An emergency lever in a hand-worked switch hangs at rest for nearly all its life, and something on the switch's side plate must hold it in that position. The plate is 4 mm thick, and a hole may be cut in it to suit. Measured from the plate's outer face, the lever is 8 mm thick and runs from 53 to 61 mm out, with 0.3 mm of float further outward. Its short tail comes to rest 40 mm from its pivot, pressed there only by the lever's own weight, with about 4 N. A moving post lowers it, so it doesn't drop. The part stays on the plate for good. One goes in each switch, 40 a year.

With 4 N to hold, this can be the simplest part that reaches the lever: a length of bright S235 bar, sawn off and welded in. Drawn bar is round and smooth enough for the tail to lie on, so it needs no turning.

It is 12 mm in diameter. At 4 N the bending stress is 4 x 57 / 170 = 1.3 MPa, so strength doesn't decide the size; the thickness is there for handling and for a sound weld.

The pin is 67 mm long. Its first 4 mm fill the plate's thickness, so it is located by its hole and can be welded round. The other 63 mm reach past the lever's outer face by 2 mm, or 1.7 mm when the lever has floated outward. The tail therefore always rests on its full width. Zinc plating follows the welding.

CAD program (FreeCAD, mm):

```python
"""Rest pin."""

import FreeCAD as App
import Part
from FreeCAD import Vector

CHEEK_T = 4
STOP_D = 12
KICK_T = 8
KICK_SEAT = 53

result = Part.makeCylinder(STOP_D / 2, CHEEK_T + KICK_SEAT + KICK_T + 2, Vector(0, 0, -CHEEK_T))
Part.show(result)
```
